A welding torch's barrel may be live, and the aluminium clamp that holds it is bolted to a robot arm whose bearings must never see welding current. Between them goes this part.

The barrel is 32 mm across and smooth. The clamp's bore is 36 mm and 28 mm long, slit 2 mm wide on one side, and two screws close it. Its grip has to reach the barrel. Just below the clamp the torch widens to a 35 mm plastic-covered neck, so there is no room to stand out at that end; above, there is. The torch weighs about 1 kg and must not slide or turn. It gets warm, and the part will be taken out with it for cleaning. 300 a year.

The part must insulate, pass on a squeeze and survive handling. Acetal does all three and machines cleanly, so it is turned from bar and slit. A mould for 300 simple rings a year isn't worth making.

The gap between barrel and bore fixes the wall at 2 mm, which is plenty for welding voltage. A closed ring would resist the clamp, so a 2 mm slit runs its whole length; the liner then closes with the clamp and grips the barrel all round. The slit goes in line with the clamp's own, where there is no metal opposite.

A collar at the top, 40 mm across and 2 mm thick, stops the liner dropping through and lengthens the path between barrel and clamp at that end. The lower end is flush because of the neck. There, and all along the slit, barrel and clamp are still only 2 mm apart, and metal dust can bridge that. So both places must be cleaned whenever the torch is out, and the insulation between barrel and clamp measured before welding goes on. Chamfers of 0.5 mm lead it into the bore and the barrel into it. How acetal stands up to a long weld's heat has to be tested.

The part in FreeCAD (millimetres):

```python
"""Torch liner."""

import math

import FreeCAD as App
import Part
from FreeCAD import Vector

LEAD = 0.5  # lead-in chamfer
SLIP = 0.04
TORCH_D = 32
LINER_D = 36
CLAMP_H = 28
SLIT = 2


def chamfered(points):
    """Corner points of an outline; a third number is that corner's chamfer."""
    out = []
    for before, (u, v, *size), after in zip(points[-1:] + points[:-1], points, points[1:] + points[:1]):
        for other in (before, after) if size else ():
            share = size[0] / math.hypot(other[0] - u, other[1] - v)
            out.append((u + (other[0] - u) * share, v + (other[1] - v) * share))
        out += [] if size else [(u, v)]
    return out


def section(points):
    # drawn on the -Y side, so that the seam of the revolve falls in the slit
    corners = [Vector(0, -u, v) for u, v in chamfered(points)]
    return Part.Face(Part.makePolygon(corners + corners[:1]))


def liner_section():
    inside, outside = TORCH_D / 2, (LINER_D - SLIP) / 2
    return [(inside, -CLAMP_H, LEAD), (outside, -CLAMP_H, LEAD), (outside, 0), (outside + 2, 0), (outside + 2, 2, 0.3), (inside, 2, LEAD)]


def make_torch_liner():
    """Slit bush that keeps the welding current out of the arm."""
    liner = section(liner_section()).revolve(Vector(0, 0, 0), Vector(0, 0, 1), 360)
    slit = Part.makeBox(SLIT, LINER_D, 3 * CLAMP_H, Vector(-SLIT / 2, -LINER_D, -3 * CLAMP_H / 2))
    return liner.cut(slit)


result = make_torch_liner()
Part.show(result)
```
